This is the base of a mobile welding cart. x runs from the centre line, y rearward from the front panels' outer face.
- Castors below, M8 holes: front pair at (±315, 9), 80 x 60 mm, plates 100 x 85; rear pair at (±315, 803), pattern and plates turned 90 degrees.
- Posts welded above: 40 x 20 at (±348.5, 11.5), 40 x 40 at (±348.5, 841.5), 80 x 40 at (0, -18.5) and (90, 841.5). Sills 20 mm wide run along the sides and front.
- Side and rear panels have their outer faces at x ±370 and y 863.
- Welding source, 320 x 660, at (-135, 524): M8 feet 240 x 560. Controller, 275 x 158, at (204, 116): M8 feet 110 x 100.
- Cooling air: at least 400 cm² of openings, none wider than 12 mm.
- An M8 earth point at (180, 700).
- Total load 5,000 N, rolled over shop floors; 300 a year.

The plate joins castors, posts and heavy units, so one flat piece of 10 mm S235 does it all, laser cut and then tapped. The sixteen castor threads are cut in the plate itself. Some lie under posts and sills, where no nut could be reached, and 10 mm leaves an M8 a full diameter of thread.

The outline is 740 mm wide, flush with the panels. It runs 44 mm forward of them, because the front castor plates reach y = -33.5 and the centre post y = -38.5. The exposed front corners are rounded to 20 mm.

Source and controller are bolted from below through 9 mm holes. Air enters by 49 slots of 100 x 10 mm, about 480 cm², placed in front of the source and beside it, where no case covers them.

The part in build123d (millimetres):

```python
"""Floor plate."""

from build123d import *

CART_W, CART_L = 740, 863
PLATE_T = 10
FLOOR_LIP = 44  # the floor plate runs on so far forward of the front panels
FLOOR_VENT, FLOOR_VENT_PITCH, FLOOR_VENTS = (100, 10), (115, 22), (((-135, 130), (3, 5)), ((190, 440), (2, 17)))  # 480 cm2 of intake: middle and count of each field
EARTH_AT = (180, 700)
CASTOR_X = 315
SWIVEL_Y = 9
FIXED_Y = 803
CASTOR_HOLES = (80, 60)
SOURCE_AT = (-135, 524)
SOURCE_FEET = (240, 560)
CONTROLLER_AT = (204, 116)
CONTROLLER_FEET = (110, 100)
CLEAR = {2.5: 2.9, 3: 3.4, 4: 4.5, 5: 5.5, 6: 6.6, 8: 9, 10: 11}


def rounded_outline(corners):
    """A face through (x, y, radius) corners."""
    if sum(a[0] * b[1] - a[1] * b[0] for a, b in zip(corners, (*corners[1:], corners[0]))) < 0:
        corners = corners[::-1]
    with BuildSketch() as outline:
        Polygon(*[c[:2] for c in corners], align=None)
        for x, y, radius in corners:
            if radius:
                fillet(outline.vertices().sort_by_distance((x, y, 0))[0], radius)
    return outline.sketch


def corners_of(size, at=(0, 0)):
    return [(at[0] + i * size[0] / 2, at[1] + k * size[1] / 2) for i in (-1, 1) for k in (-1, 1)]


def castor_bolts():
    return ([at for side in (-1, 1) for at in corners_of(CASTOR_HOLES, (side * CASTOR_X, SWIVEL_Y))]
            + [at for side in (-1, 1) for at in corners_of(CASTOR_HOLES[::-1], (side * CASTOR_X, FIXED_Y))])


def unit_bolts():
    return corners_of(SOURCE_FEET, SOURCE_AT) + corners_of(CONTROLLER_FEET, CONTROLLER_AT)


half = CART_W / 2
with BuildPart() as floor:
    with BuildSketch():
        add(rounded_outline([(-half, -FLOOR_LIP, 20), (half, -FLOOR_LIP, 20), (half, CART_L, 2), (-half, CART_L, 2)]))
        for places, d in ((castor_bolts() + [EARTH_AT], 8), (unit_bolts(), CLEAR[8])):
            with Locations(*places):
                Circle(d / 2, mode=Mode.SUBTRACT)
        for middle, count in FLOOR_VENTS:
            with Locations(middle), GridLocations(*FLOOR_VENT_PITCH, *count):
                SlotOverall(*FLOOR_VENT, mode=Mode.SUBTRACT)
    extrude(amount=PLATE_T)

result = floor.part
```
